Two half shells, parted on a level plane through the axis, form the drum of a litter box; 100,000 halves a year. Sizes are in mm from the drum's axis and middle. The fixed cradle is 261 from the axis at the middle. Two rollers bear 120 ahead of it at radius 242, 26° either side of the lowest line, with 90 N each. An entrance ring in front and a toothed ring behind go over necks 267 across that end at 225, and a rear wall 261.7 across sits in the rear neck. A sieve plate 2.5 thick stands 150 to one side of the axis. The litter's liner is held by nine screws in the lower half, and a scoop by one in the upper. Latches cross the seam 88 ahead of the middle, their legs 8.6 above and below it. Inside are 5 kg of litter and an 8 kg cat; the drum gets washed.

I shape the halves so that one moulding, turned half a turn about the axis, serves as both. That saves a second large tool, at the price of a few features that are idle in one position.

Polypropylene resists urine and washing and lets the seam snap. The wall is 2.8 mm, curved both ways for stiffness, and 256.5 mm in radius at the middle, 4.5 mm clear of the cradle.

One edge carries a 3 mm tongue, the other the matching rebate. Seven fingers stand behind the lap so that neither edge gives way alone; three of them are on the rollers' track, where a step would be felt. A snap hook 60 mm behind the middle ties the seam between latch and toothed ring.

Guides, lugs and a ledge hold the sieve, and nine studs take the screws. All draw vertically with the core; slides form only the latch openings, the hook's barb and window, and a small mark.

The backs of the seam's fingers lean inward by 0.5° as they rise, so that the core draws: they stand 5.5 mm in from the skin's edge at the seam, and 5.85 mm where they run into the wall about 39 mm above. Leaning the other way, to 5.15 mm at a height of 34 mm, each would lock on the core by 0.35 mm.

CAD program (CadQuery, mm):

```python
"""Drum shell. The upper half; the lower is the same moulding, turned about the drum's axis."""

import cadquery as cq
from math import acos, cos, radians, sin, sqrt, tan

DRUM_R = 256.5
CROWN_R, SHOULDER_R, BLEND = 500, 137, 13.5
SHOULDER_Y = (CROWN_R - SHOULDER_R) * sin(radians(BLEND))
SHOULDER_X = DRUM_R - CROWN_R + (CROWN_R - SHOULDER_R) * cos(radians(BLEND))
SHELL = 2.8
NECK_IN, NECK_OUT, NECK_END, NECK_BEAD = 131, 133.5, 225, 135  # the shells' neck at each end
NECK_KEY, NECK_KEY_Y = 16, 221  # the notch that clocks ring and gear
LAP, FINGERS_Y = 3, (-128, -120, -112, -50, 20, 90, 150)  # height of the lapped seams, and the fingers behind them, three on the rollers' track
SNAP_Y, SNAP_Z, SNAP_L, SNAP_W, SNAP_BARB_W, SNAP_BARB, SNAP_PLAY = 60, 10, 15, 16, 10, 1, 0.15  # the hook that ties each seam between latch and gear
MARK_X, MARK_Z, MARK_D, MARK_SQUARE = -154, 7.5, 8, 13
LATCH_Y = -88
LEG_Z = 8.6
LEG_W = 7
LEG_T = 2
LEG_HOOK = 1.6
LATCH_SLIDE = 8
NOSE, STUD_H = (-42, -187), 8
STUDS = [(0, 190.5), *((s * x, y) for s in (-1, 1) for x, y in ((140, 145), (181, 25), (163, -116), NOSE))]
SIEVE_X, SIEVE_T, GUIDE_Y, LUGS = 150, 2.5, 205, [(193, 85), (161, 136)]
LEDGE_Y, LEDGE_H = 84, 5.5  # the ledge in the roof that backs the sieve's upper edge
PILOT = {2.2: 1.7, 2.9: 2.3, 3.5: 2.7}
BOSS = {2.2: 5, 2.9: 6.4, 3.5: 7.6}
UP = (0, 0, 1)
DOWN = (0, 0, -1)
REAR = (0, 1, 0)
FRONT = (0, -1, 0)
RIGHT = (1, 0, 0)


def group(parts):
    """Several bodies on one stack, to be joined or cut in one go."""
    return cq.Workplane().newObject([body for part in parts for body in part.vals()])


def slab(x0, x1, y0, y1, z0, z1):
    corner = (min(x0, x1), min(y0, y1), min(z0, z1))
    return cq.Workplane("XY", origin=corner).box(abs(x1 - x0), abs(y1 - y0), abs(z1 - z0), centered=False)


def rod(at, way, d, length, draft=0.0):
    """A round boss or hole, d across at its start, that grows by its draft along way."""
    at, way = cq.Vector(*at), cq.Vector(*way)
    if draft:
        return cq.Workplane(obj=cq.Solid.makeCone(d / 2, d / 2 + length * tan(radians(draft)), length, at, way))
    return cq.Workplane(obj=cq.Solid.makeCylinder(d / 2, length, at, way))


def rib(at, way, along, long, thick, length, draft=0.6):
    """A flat rib with its crest, long x thick, at at; it thickens along way toward its root."""
    grow = 2 * length * tan(radians(draft))
    return (
        cq.Workplane(cq.Plane(origin=at, xDir=along, normal=way))
        .rect(long, thick)
        .workplane(offset=length)
        .rect(long + grow, thick + grow)
        .loft(ruled=True)
    )


def drum_y(r, inset=0.0):
    return SHOULDER_Y + sqrt((SHOULDER_R - inset) ** 2 - (r - SHOULDER_X) ** 2)


def drum_r(y, inset=0.0):
    if abs(y) < SHOULDER_Y + (SHOULDER_R - inset) * sin(radians(BLEND)):
        return DRUM_R - CROWN_R + sqrt((CROWN_R - inset) ** 2 - y ** 2)
    return SHOULDER_X + sqrt((SHOULDER_R - inset) ** 2 - (abs(y) - SHOULDER_Y) ** 2)


def stud_z(x, y):
    """How far from the seam's plane a stud in the shell ends."""
    return sqrt(drum_r(y, SHELL) ** 2 - x ** 2) - STUD_H


def drum_line(inset, r):
    """The drum's outline in its seam, inset from the skin: shoulder, crown and shoulder, from radius r to radius r.

    Seven points: the ends of the three arcs, with each arc's middle between them."""
    def shoulder(angle, end):
        return (SHOULDER_X + (SHOULDER_R - inset) * cos(angle), end * (SHOULDER_Y + (SHOULDER_R - inset) * sin(angle)))
    first, last = radians(BLEND), acos((r - SHOULDER_X) / (SHOULDER_R - inset))
    return [shoulder(last, -1), shoulder((first + last) / 2, -1), shoulder(first, -1),
            (DRUM_R - inset, 0),
            shoulder(first, 1), shoulder((first + last) / 2, 1), shoulder(last, 1)]


def arcs(outline, points):
    """Goes on from the first of the points through the others, arc by arc."""
    for middle, end in zip(points[1::2], points[2::2]):
        outline = outline.threePointArc(middle, end)
    return outline


def seam_band(outer, inner, r):
    there, back = drum_line(outer, r), drum_line(inner, r)[::-1]
    outline = arcs(cq.Workplane("XY").moveTo(*there[0]), there).lineTo(*back[0])
    return arcs(outline, back).close()


def barrel(inset):
    """All that lies within the drum's skin, inset from it."""
    r = SHOULDER_X + 5
    y = drum_y(r, inset)
    line = drum_line(inset, r)
    return (
        arcs(cq.Workplane("XY").moveTo(*line[0]), line)
        .lineTo(0, y)
        .lineTo(0, -y)
        .close()
        .revolve(360, (0, 0, 0), (0, 1, 0))
    )


def latch_windows(reach=262):
    """A keyhole on each side: the latch's hook passes its wide rear end, and is slid forward behind the narrow one."""
    front, top = LATCH_Y - LEG_W - 0.6, LEG_Z + LEG_T + 0.25
    outline = [(front, LEG_Z), (LATCH_Y, LEG_Z), (LATCH_Y, LEG_Z - LEG_HOOK - 0.2), (LATCH_Y + LATCH_SLIDE + 0.3, LEG_Z - LEG_HOOK - 0.2), (LATCH_Y + LATCH_SLIDE + 0.3, top), (front, top)]
    window = cq.Workplane("YZ", origin=(238, 0, 0)).polyline(outline).close().extrude(reach - 238)
    return [window, window.mirror("YZ")]


def seam_finger(y):
    """Stands behind the other shell's tongue, so that neither edge can give way alone; its tip is the lead-in, and its back leans inward by 0.5 degrees toward the root, to draw with the core."""
    inward = cq.Vector(1, drum_r(y + 0.5) - drum_r(y - 0.5), 0).normalized()

    def stack(rows):
        sections, level = cq.Workplane(cq.Plane(origin=(-drum_r(y), y, 0), xDir=inward, normal=UP)), 0
        for z, a, b in rows:
            sections = sections.workplane(offset=z - level).moveTo((a + b) / 2, 0).rect(b - a, 1.5 + 0.02 * z)
            level = z
        return sections.loft(ruled=True)
    groove, back = SHELL + 0.1, SHELL + 2.7
    return stack([(-2.5, groove + 1.2, back - 0.1), (0, groove, back), (LAP + 0.3, groove, back + 0.03)]), stack([(LAP + 0.3, 2, back + 0.03), (44, 2, back + 0.39)])


def seam_hook():
    """A longer piece of the tongue, with a square barb that snaps into the other shell's window."""
    def bent(section):
        return (
            cq.Workplane("XZ")
            .polyline([(DRUM_R - inset, z) for inset, z in section])
            .close()
            .revolve(15, (DRUM_R - CROWN_R, 0, 0), (DRUM_R - CROWN_R, 1, 0))
        )
    catch, crest = -SNAP_Z - SNAP_PLAY, 1.5 - SNAP_BARB
    arm = bent([(1.55, 24), (1.55, 0), (1.55, -LAP), (1.75, catch), (2.1, -SNAP_L), (3.35, -SNAP_L), (3.75, 24)])
    barb = bent([(2.4, catch), (crest, catch), (crest + 0.05, catch - 0.8), (2.4, catch - 4)])
    at = (DRUM_R - 6, SNAP_Y, -SNAP_L)
    return [arm.intersect(rib(at, UP, REAR, SNAP_W, 20, SNAP_L + 24)), barb.intersect(rib(at, UP, REAR, SNAP_BARB_W, 20, SNAP_L))]


def hook_window(reach=262):
    """The hook's arm shuts it from within; a push on the barb frees the seam."""
    return slab(-247, -reach, SNAP_Y - SNAP_BARB_W / 2 - 0.7, SNAP_Y + SNAP_BARB_W / 2 + 0.7, SNAP_Z, SNAP_Z + 3.5)


def ledge(side, grow=0.0):
    """The ledge that backs the sieve's upper edge (side 1), or the same one under the liner (side -1)."""
    wall = rib((-side * (SIEVE_X - 1.1), 0, side * 180), (0, 0, side), REAR, 2 * (LEDGE_Y + grow), 1.3 + 2 * grow, 34, 0.55)
    return wall.intersect(barrel(SHELL / 2)).cut(barrel(SHELL + LEDGE_H + grow))


skin, lining = drum_line(0, NECK_OUT), drum_line(SHELL, NECK_IN)[::-1]
profile = (
    arcs(cq.Workplane("XY").moveTo(*skin[0]), skin)
    .lineTo(NECK_OUT, NECK_END)
    .lineTo(NECK_IN, NECK_END)
    .lineTo(*lining[0])
)
shell = (
    arcs(profile, lining)
    .lineTo(NECK_IN, -NECK_END)
    .lineTo(NECK_OUT + 0.4, -NECK_END)
    .lineTo(NECK_BEAD, 1.4 - NECK_END)
    .lineTo(NECK_BEAD, 2.2 - NECK_END)
    .lineTo(NECK_OUT, 3.2 - NECK_END)
    .close()
    .revolve(180, (0, 0, 0), FRONT)
)

# Lapped seam: a tongue on the right, a rebate on the left
shell = shell.union(seam_band(1.55, SHELL - 0.05, 141).extrude(-LAP))
shell = shell.cut(seam_band(1.3, SHELL + 0.5, 140).extrude(LAP + 0.3).mirror("YZ"))

# The hook on the right; on the left its window, in a deeper piece of the rebate
shell = shell.union(group(seam_hook()))
rebate = rib((6 - DRUM_R, SNAP_Y, SNAP_L + 0.5), DOWN, REAR, SNAP_W + 1.4, 20, SNAP_L + 0.5 - LAP).intersect(barrel(1.35))
shell = shell.cut(group([rebate, hook_window()]))

# Guides, lugs and ledge for the sieve, studs for the liner and the scoop's nose, and the seam's fingers
guides = [rib((side * (SIEVE_X + SIEVE_T / 2 + k * 2.7), end * (GUIDE_Y + 6), LAP + 1), UP, REAR, 12, 1.3, 78, 0.55) for side in (-1, 1) for end in (-1, 1) for k in (-1, 1)]
lugs = [rib((side * (SIEVE_X - 1.1), end * (y + 12), z), UP, REAR, 24, 1.3, 36, 0.55) for side in (-1, 1) for end in (-1, 1) for y, z in LUGS]
studs = [rod((*at, stud_z(*at)), UP, BOSS[2.9], 20, 1) for at in STUDS]
tips, roots = zip(*(seam_finger(y) for y in FINGERS_Y))
within = barrel(SHELL / 2)
shell = shell.union(group([feature.intersect(within) for feature in (*guides, *lugs, *studs, *roots)]))
shell = shell.union(group([ledge(1), *tips]))
shell = shell.cut(group([rod((*at, stud_z(*at)), UP, PILOT[2.9], 7.7) for at in STUDS]))
shell = shell.cut(group([slab(-NECK_KEY / 2, NECK_KEY / 2, end * NECK_KEY_Y, end * (NECK_END + 1), NECK_IN - 3, NECK_BEAD + 3) for end in (-1, 1)]))
shell = shell.cut(group(latch_windows()))

# The round mark beside the entrance, in its faint square
shell = shell.cut(rib((MARK_X, -205, MARK_Z), FRONT, RIGHT, MARK_SQUARE, MARK_SQUARE, 20).cut(barrel(0.15)))
shell = shell.cut(rod((MARK_X, -225, MARK_Z), REAR, MARK_D, 20).cut(barrel(0.4)))

result = shell
```
